Inside a sealed camera housing, a module of up to 0.4 kg has to hang from the front cap, so that both come out together. Take the cap's inner face and the line of sight as datum.

The module is 50 mm wide and ends 80 to 95 mm behind the cap; its lens reaches 4 mm into the cap's opening. Its flat underside lies 30 mm below the line of sight, with M3 threads 30 and 70 mm behind the cap. The cap has two M3 threads 46 mm below the line, 13 mm to each side.

A heater pad, 32 × 26 × 1.5 mm, must fit under the module between its screws and warm it. The housing's floor is 57 mm below the line, and screw ribs stand 33 mm to each side. The whole housing tilts from −30° to +90°. Plan on 400 a year.

An angle bracket does this with one fold. It is 2 mm 5052 sheet, laser-cut, 40 mm wide. The shelf runs 85 mm back under the module, and a foot turns 22 mm down against the cap. The foot ends 5 mm above the housing's floor, and the sides stay 13 mm clear of the ribs.

All four holes are 3.4 mm, for M3 screws. The module's two are on the centre line, 40 mm apart, which leaves about 4 mm between each screw head and the heater pad. The pad is bonded under the shelf, and aluminium passes its heat on to the module.

Stiffness keeps the picture still. With 0.4 kg acting 50 mm from the cap, the shelf sags F L³ / 3 E I = 3.9 × 50³ / (3 × 70,000 × 26.7) = 0.09 mm, and the foot's own bending about doubles that. The sag itself is small, but as the module's rear sinks, the line of sight tips up: by F L² / 2 E I = 0.15° from the shelf and 0.09° from the foot, together about 42 mm at a distance of 10 m. That changes with tilt, so the aim is calibrated at several angles.

The model, in build123d:

```python
"""Camera sled."""

from functools import cache
from build123d import *

CLEAR = {3: 3.4, 4: 4.5, 5: 5.5, 6: 6.6, 8: 9}
SLED_T = 2
SLED_Y = -30
SLED_SCREWS = (13, -46)
MODULE_SCREW_ZS = (-70, -30)


def frame(origin, z=(0, 0, 1), x=None):
    """A place whose z axis points out of the face."""
    return Location(Plane(origin, x_dir=x, z_dir=z))


def on(points, z=0, down=False):
    return [frame((x, y, z), (0, 0, -1 if down else 1), (1, 0, 0)) for x, y in points]


def outline(points):
    """A sketch through corners (x, y) or (x, y, radius)."""
    corners = [tuple(p[:2]) for p in points]
    if sum(a[0] * b[1] - a[1] * b[0] for a, b in zip(corners, corners[1:] + corners[:1])) < 0:
        corners.reverse()
    with BuildSketch() as sketch:
        Polygon(*corners, align=None)
        for x, y, radius in [p for p in points if len(p) > 2]:
            fillet(sketch.vertices().sort_by_distance((x, y, 0))[0], radius)
    return sketch.sketch


def bent(points, thickness, radius):
    """The section of a bent sheet: the points run along one face, and the metal lies to their left."""
    path = [Vector(*p) for p in points]
    left = [Vector(a.Y - b.Y, b.X - a.X).normalized() for a, b in zip(path, path[1:])]
    near, far = [points[0]], [tuple(path[0] + left[0] * thickness)[:2]]
    for corner, a, b in zip(path[1:], left, left[1:]):
        inner, turns_left = corner + (a + b) * (thickness / (1 + a.dot(b))), a.cross(b).Z > 0
        near.append((corner.X, corner.Y, radius + thickness * turns_left))
        far.append((inner.X, inner.Y, radius + thickness * (not turns_left)))
    return outline([*near, points[-1], tuple(path[-1] + left[-1] * thickness)[:2], *reversed(far)])


def drill(places, diameter, depth):
    with Locations(*places):
        Hole(diameter / 2, depth)


SLED_HOLES = [(-SLED_SCREWS[0], SLED_SCREWS[1]), SLED_SCREWS]
MODULE_FEET = [frame((0, SLED_Y, z), (0, -1, 0), (1, 0, 0)) for z in MODULE_SCREW_ZS]


@cache
def make_camera_sled():
    """Its origin is on the front cap's inner face"""
    with BuildPart() as sled:
        extrude(Plane.YZ * bent([(SLED_Y, -85), (SLED_Y, 0), (SLED_SCREWS[1] - 6, 0)], SLED_T, SLED_T), amount=20, both=True)
        drill(on(SLED_HOLES), CLEAR[3], SLED_T)
        drill([at * Pos(0, 0, SLED_T) for at in MODULE_FEET], CLEAR[3], SLED_T)
    return sled.part


result = make_camera_sled()
```
